A gripper finger is held between two identical plates that swing with it. Each gripper has eight, so we need 4,000 a year, and they must be cheap.

Datum is the pivot, x outward, y toward the tip. The plate locates on:

- the pivot pin's end, 2.96 mm in diameter, at (0, 0), which sets the finger's position; the pin's 4.95 mm shoulders stand between the two plates
- an M3 screw through the link joint at (-14.4, 1.3)
- an M3 tie screw at (6, -1)
- M3 screws through the finger's root at (-11.6, 13.2) and (5.8, 13.2)

The finger's root starts at y = 6, reaching from x = -18.2 to 12.4, and each edge slopes inward by 9° toward the tip. A rubber pad begins at y = 21. The link and root screws clamp the plate with 1 kN on steel or aluminium sleeves, whose end faces are as small as 6.6 mm². The link's force, up to 266 N if one finger jams, is shared by both plates.

At 4,000 a year, a flat part with a free outline belongs on the laser. I use 2 mm 5052-H32 sheet. The clamped sleeves set the alloy: 1 kN on 6.6 mm² is 150 MPa, which a soft aluminium sheet would not take without denting.

The pivot pin sets the finger's position, so its hole is reamed, to 3.00 mm, which leaves 0.04 mm of play. The pin can't slide out, as its shoulders are shut in between the plates. The screw holes stay as cut at 3.2 mm. The clamped joints hold by friction: 1 kN at 0.2 on both plates is 400 N, against a link force of 266 N at most.

The outline follows the finger's two edges, so no corner stands out to catch packaging. It ends at y = 18.2, clear of the pad. Round the link screw it has a 4.9 mm radius, which leaves 3.3 mm of metal beside the hole. Lower corners are rounded at 3 mm. Two more 3.2 mm holes lie between the root screws and stay empty.

The model, in FreeCAD:

```python
"""Side plate."""

from math import radians, tan

import FreeCAD as App
import Part
from FreeCAD import Vector

CLEAR = {3: 3.2, 4: 4.5, 5: 5.5, 6: 6.6}
ARM_R = 0.8
SIDE_T = 2
LINK_EYE, EYE_R = (-14.4, 1.3), 4.9
TIE_HOLE = (6, -1)
FINGER_SEAT = (-2.9, 6)
SIDE_TOP, SIDE_HEEL, SIDE_FOOT, SIDE_NOTCH = 18.2, 4, -5.2, -2.2
FOOT_SPAN, NOTCH_FROM, SIDE_R = (-1.2, 7.4), -5.4, 3
STUB_HOLE = 3
FINGER_DEPTH = 30.5
WEDGE_ANGLE = 9
ROOT_HOLE_H, ROOT_HOLE_PITCH = 7.2, 5.8
ROOT_HOLES = [((k - 1.5) * ROOT_HOLE_PITCH, ROOT_HOLE_H) for k in range(4)]
SIDE_HOLES = [(x + FINGER_SEAT[0], y + FINGER_SEAT[1]) for x, y in ROOT_HOLES]


def half_depth(y):
    """From the finger's middle to the outside of a beam."""
    return FINGER_DEPTH / 2 - y * tan(radians(WEDGE_ANGLE))


def upright_edges(shape):
    return [e for e in shape.Edges if e.BoundBox.ZLength > SIDE_T / 2]


def side_blank():
    """Flush with both beams of the finger; the pivot is the origin."""
    def beam(side, y):
        return FINGER_SEAT[0] + side * half_depth(y - FINGER_SEAT[1]), y

    points = [
        beam(1, SIDE_TOP), beam(-1, SIDE_TOP), beam(-1, LINK_EYE[1]), (LINK_EYE[0], SIDE_NOTCH), (NOTCH_FROM, SIDE_NOTCH),
        (FOOT_SPAN[0], SIDE_FOOT), (FOOT_SPAN[1], SIDE_FOOT), beam(1, SIDE_HEEL),
    ]
    outline = Part.makePolygon([Vector(x, y, 0) for x, y in points + points[:1]])
    blank = Part.Face(outline).extrude(Vector(0, 0, SIDE_T))
    eye = Part.makeCylinder(EYE_R, SIDE_T, Vector(*LINK_EYE, 0))
    blank = blank.fuse(eye).removeSplitter()
    blank = blank.makeFillet(SIDE_R, [e for e in upright_edges(blank) if e.CenterOfMass.y < SIDE_TOP - 1])
    return blank.makeFillet(ARM_R, [e for e in upright_edges(blank) if e.CenterOfMass.y > SIDE_TOP - 0.01])


holes = [Part.makeCylinder(STUB_HOLE / 2, SIDE_T + 2, Vector(0, 0, -1))]
for x, y in [LINK_EYE, TIE_HOLE, *SIDE_HOLES]:
    holes.append(Part.makeCylinder(CLEAR[3] / 2, SIDE_T + 2, Vector(x, y, -1)))

plate = side_blank().cut(holes)

result = plate
Part.show(result)
```
